Each jaw of this gripper swings out on a driven finger and must stay parallel to the tool's axis. Your part is the second link that keeps it so.

Take the finger's pivot as datum, x outward from the tool's axis and y toward the tip. The link's 5 mm pivot pin is at x = 13, y = -9. The jaw has a 5 mm pin at the same offset from the finger's far pin, which is 57 mm from its pivot. The slots at both ends are 12.6 mm wide.

Finger and link swing together from 4° inward to 62° outward. The finger is 15 mm wide, with round ends. When something is gripped at the jaws' tips, the link is pushed with up to 1.8 kN. It works in dirt and wet. 60 pieces a year.

For the jaw to stay parallel, the link must match the finger's 57 mm between pins. It is a straight bar with round ends, milled from 12 mm 7075 plate, with both holes reamed to 5.03 mm.

The width is set by the finger. In the shut position the two centre lines are only 13 cos 4° - 9 sin 4° = 12.3 mm apart, and the finger takes 7.5 of that. A radius of 4.5 mm leaves 0.3 mm; 5 mm would touch. That is why the outline is milled: a laser's edge in 12 mm aluminium can stray by about as much. Hold the 9 mm width within 0.1 mm.

The load is a push along the bar. On the pin it makes 1,800 / (5 x 12) = 30 MPa, and a bar so short and thick doesn't buckle.

The part in FreeCAD (millimetres):

```python
"""Follower. Keeps the jaw parallel. The origin is on the link's own pivot pin, at half its thickness; y runs to the jaw's pin."""

import FreeCAD as App
import Part
from FreeCAD import Vector

pin_play = 0.03  # on a reamed hole that slides over a dowel
finger_t = 12
finger_l = 57
follower_pin = 5


def drill(shape, spots, d, depth, top):
    for x, y in spots:
        shape = shape.cut(Part.makeCylinder(d / 2, depth, Vector(x, y, top - depth)))
    return shape


follower_r = 4.5

outline = Part.Wire([
    Part.LineSegment(Vector(follower_r, 0, -finger_t / 2), Vector(follower_r, finger_l, -finger_t / 2)).toShape(),
    Part.Arc(Vector(follower_r, finger_l, -finger_t / 2),
             Vector(0, finger_l + follower_r, -finger_t / 2),
             Vector(-follower_r, finger_l, -finger_t / 2)).toShape(),
    Part.LineSegment(Vector(-follower_r, finger_l, -finger_t / 2), Vector(-follower_r, 0, -finger_t / 2)).toShape(),
    Part.Arc(Vector(-follower_r, 0, -finger_t / 2),
             Vector(0, -follower_r, -finger_t / 2),
             Vector(follower_r, 0, -finger_t / 2)).toShape(),
])
link = Part.Face(outline).extrude(Vector(0, 0, finger_t))
link = drill(link, [(0, 0), (0, finger_l)], follower_pin + pin_play, finger_t, finger_t / 2)

result = link
Part.show(result)
```
